Rain must be kept out of a pump box at the joint between its front cover and the front edges of its roof and side walls, while any water that does get in must drain out at the bottom. The box measures 566 × 264 mm outside, in 2 mm sheet, and the 570 × 272 mm cover stands 2 mm off its edges on four screw tabs, each 18 mm wide and 36 mm high, centred 272 mm to either side of the box's middle and 103 mm above and below it. A 20 mm lip along the cover's top is folded back over the roof, 2 mm above it, so the seal may stand no higher than the roof. The cover comes off for service, and 150 boxes a year each need one seal.

The edges are thin and the gap is only roughly even, so the seal must be soft. Closed-cell EPDM sponge keeps water out even at a cut edge. At 3 mm thick in a 2 mm gap it is squeezed by a third.

It is one flat piece, laser-cut from sheet, so there are no joints at the upper corners. An 8 mm band runs along the top and down both sides, wide enough to glue to the cover and to meet a 2 mm edge without careful aim. The bottom is left open as the drain.

The tabs set the gap, metal to metal, so the sponge must not lie on them. Notches 4.7 mm deep and 38 mm high in the band's inner edge clear them. Beside each tab a strip about 3 mm wide remains over the edge of the side wall, and keeps the line unbroken.

The line does fail at the box's two upper corners. As drawn, the roof and the side walls each stop 4 mm short of the corner and leave a slit nearly 3 mm wide, where the sponge has no edge to press on and rain runs in behind it. The slit runs the whole depth of the box, so no seal on the cover can close it. The box's designer is therefore asked to run the roof and the side walls on by 2 mm at both corners, so that their inner edges meet, and to weld the corners shut from front to back. The welds are to be dressed flush at the front, for the sponge, and on top, where the battery pack rests. The seal passes over both corners in one piece and needs no other shape, but it keeps the box dry only with these welds.

CAD program (CadQuery, mm):

```python
"""Cover seal."""

import cadquery as cq

BOX_H = 264
COVER_SEAL_T = 3
SEAL_BAND = 8
COVER_L = 570
COVER_SCREW_X = 272
COVER_SCREW_Z = 103
TAB = 18

length = COVER_L - 1

opening = (
    cq.Workplane("XY")
    .center(0, -SEAL_BAND)
    .rect(length - 2 * SEAL_BAND, BOX_H)
    .extrude(COVER_SEAL_T)
    .edges("|Z")
    .fillet(2)
)

tabs = (
    cq.Workplane("XY")
    .rarray(2 * COVER_SCREW_X, 2 * COVER_SCREW_Z, 2, 2)
    .rect(TAB + 0.4, 2 * TAB + 2)
    .extrude(COVER_SEAL_T)
    .edges("|Z")
    .fillet(0.5)
)

result = (
    cq.Workplane("XY")
    .rect(length, BOX_H)
    .extrude(COVER_SEAL_T)
    .cut(opening)
    .cut(tabs)
)
```
